Design the wheel body for a skid-steered tunnel rover that drives over mud, rubble and wet stone. The datum is the hub's flange face; outward is positive.

- The axle runs 75 mm above the floor.
- The hub has a 46 mm flange, a 19.9 mm spigot 5 mm long, and three M4 threads on a 34 mm circle at 90, 210 and 330°.
- Two steel discs, 125 × 1.5 mm, close the sides. One lies from +5 to +6.5 mm, the other from −58 to −59.5 mm.
- Their own 10 mm spacers join them at 0 and 180° on a 90 mm circle, and pass through the wheel without clamping it.
- The axle housing reaches to −60.5 mm, and its 34 mm nose runs on inside the wheel.
- Loads: 118 N on landing, 2.8 N m of torque, sideways scrubbing in every turn.
- Volume: four a year.

At four a year there is no mould, so the wheel is turned from cast PA6 rod, which is tough on stone. It is 150 mm across and 66 mm wide.

A 5 mm web beside the outer disc sits on the hub's spigot. Everything inboard of it is bored to 122 mm, which makes room for the axle housing. The three screw holes are countersunk, because the disc lies flat on the web. At 2.8 N m each screw carries 2.8 / 0.017 / 3 = 55 N.

Nylon swells in the damp, by about 0.7%, so the spacers pass through 10.8 mm holes. The disc seats grow with it; their 125.4 mm leaves play for the cold, when nylon shrinks more than steel.

Across the width the swelling needs room too. The spacers hold the discs 63 mm apart, and between seats at that same distance the nylon would grow by 63 × 0.007 = 0.4 mm and be clamped after all. So the inner disc's seat is cut 2.5 mm deep, 1 mm more than the disc is thick. The seats lie 62 mm apart, and 0.6 mm stays free when the nylon has swollen.

For grip there are 22 straight cleats, 7 mm high and about 10 mm wide at the crown. The 11.5 mm grooves between them are milled one by one and run out at the inner side, where mud can leave. Their closed ends keep the cutter's 2.8 mm radius, beside a plain 4 mm rim. Under the grooves 7 mm of wall remains, and 5.3 mm at the inner disc's seat.

The part in build123d (millimetres):

```python
"""Wheel. z runs outward from its inner side; the hub's flange face, the brief's datum, lies at z = 59.5."""

import math
from collections import namedtuple
from build123d import *

LEAD = 0.3  # lead-in on shaft ends and bores
PITCH = {2: 0.4, 2.5: 0.45, 3: 0.5, 4: 0.7, 5: 0.8, 6: 1, 8: 1.25}
CLEAR = {2: 2.2, 2.5: 2.9, 3: 3.4, 4: 4.5, 5: 5.5, 6: 6.6, 8: 9}
CORE = {2: 1.6, 2.5: 2.05, 3: 2.5, 4: 3.3, 5: 4.2, 6: 5, 8: 6.8}
SUNK = 2.24  # head of an ISO 10642 screw, in diameters
WHEEL_D = 150
WHEEL_W = 66
CLEATS, CLEAT_H, GROOVE_W = 22, 7, 11.5
GROOVE_R = 2.8  # the grooves' square ends keep a cutter's radius
RIM_W, RIM_R = 4, 2
DISC_D, DISC_T, DISC_PLAY = 125, 1.5, 0.4
SWELL_ROOM = 1  # behind the inner disc, so that the nylon can swell across its width unclamped
WHEEL_BOLT_R = 45
WHEEL_CAVITY_D = 122
WEB_T = 5
WEB_Z = WHEEL_W - DISC_T - WEB_T
WHEEL_SPACER_HOLE = 10.8  # in the web, with room for the nylon to swell
HUB_D = 20
HUB_SCREW_R = 17
X = Vector(1, 0, 0)
Z = Vector(0, 0, 1)
UP = (Align.CENTER, Align.CENTER, Align.MIN)
CUT = Mode.SUBTRACT
Drilling = namedtuple("Drilling", "at along d depth how blind sink")


def polar(radius, angle, z=0):
    return Vector(radius * math.cos(math.radians(angle)), radius * math.sin(math.radians(angle)), z)


def thirds(radius, z, start=0):
    return [polar(radius, start + k * 120, z) for k in range(3)]


def holes(places, along, d, depth, how="drill", blind=False, sink=0):
    """Holes of one size: drilled, flat-bottomed, reamed, bored or tapped. Fitting holes get a lead-in."""
    return [Drilling(Vector(at), along, d, depth, how, blind, sink or (d + 2 * LEAD) * (how in ("ream", "bore"))) for at in places]


def drill(drillings):
    for hole in drillings:
        with Locations(Plane(hole.at, z_dir=hole.along)):
            Cylinder(hole.d / 2, hole.depth, align=UP, mode=CUT)
            if hole.blind and hole.how == "tap":
                Cylinder(CORE[hole.d] / 2, hole.depth + 2 * PITCH[hole.d], align=UP, mode=CUT)
            if hole.blind and hole.how == "ream":
                Cylinder(hole.d / 2 - 0.1, hole.depth + 1, align=UP, mode=CUT)
            if hole.sink:
                Cone(hole.sink / 2, hole.d / 2, (hole.sink - hole.d) / 2, align=UP, mode=CUT)


def half_section(outside, inside=(), leads=None):
    """Half section of a turned piece from its (diameter, end) steps, with the outer corners chamfered; leads gives a corner its own (radial, axial) chamfer."""
    def wall(steps):
        return [p for (d, end), start in zip(steps, [0, *(s[1] for s in steps)]) for p in ((d / 2, start), (d / 2, end))]

    corners, points = wall(outside) + wall(inside or [(0, outside[-1][1])])[::-1], []
    for before, (r, z), after in zip(corners[-1:] + corners, corners, corners[1:] + corners[:1]):
        a, b = (Vector(before) - Vector(r, z)).normalized(), (Vector(after) - Vector(r, z)).normalized()
        radial, axial = (leads or {}).get((2 * r, z), (LEAD, LEAD))
        if r and radial and b.cross(a).Z > 0:
            points += [(r + way.X * radial, z + way.Y * axial) for way in (a, b)]
        else:
            points.append((r, z))
    with BuildSketch(Plane.XZ) as section:
        Polygon(*points, align=None)
    return section.sketch


def rounded_polygon(corners, plane):
    """A polygon from (u, v) or (u, v, corner radius)."""
    with BuildSketch(plane) as shape:
        Polygon(*[c[:2] for c in corners], align=None)
        for u, v, radius in (c for c in corners if len(c) > 2):
            fillet(shape.vertices().sort_by_distance((u, v, 0))[0], radius)
    return shape.sketch


WHEEL_BOLTS = [X * side * WHEEL_BOLT_R for side in (-1, 1)]
WHEEL_HOLES = (holes(thirds(HUB_SCREW_R, WEB_Z + WEB_T, 90), -Z, CLEAR[4], WEB_T, sink=4 * SUNK + 0.4)
               + holes([at + Z * (WEB_Z + WEB_T) for at in WHEEL_BOLTS], -Z, WHEEL_SPACER_HOLE, WEB_T))


def wheel_section():
    seat = DISC_D + DISC_PLAY
    section = half_section([(WHEEL_D, WHEEL_W)], [(seat, DISC_T + SWELL_ROOM), (WHEEL_CAVITY_D, WEB_Z), (HUB_D, WEB_Z + WEB_T), (seat, WHEEL_W)], {(WHEEL_D, WHEEL_W): (0, 0), (WHEEL_D, 0): (0.8, 0.8)})
    return section.face().fillet_2d(RIM_R, [section.vertices().sort_by_distance((WHEEL_D / 2, 0, WHEEL_W))[0]])


def groove_outline():
    """One groove between two cleats, on its floor."""
    return rounded_polygon([(-GROOVE_W / 2, -GROOVE_W), (GROOVE_W / 2, -GROOVE_W), (GROOVE_W / 2, WHEEL_W - RIM_W, GROOVE_R), (-GROOVE_W / 2, WHEEL_W - RIM_W, GROOVE_R)], Plane.YZ.offset(WHEEL_D / 2 - CLEAT_H))


groove = Solid.extrude(groove_outline().face(), X * 2 * CLEAT_H)
with BuildPart() as wheel:
    revolve(wheel_section(), Axis.Z)
    with PolarLocations(0, CLEATS):
        add(groove, mode=CUT)
    drill(WHEEL_HOLES)

result = wheel.part
```
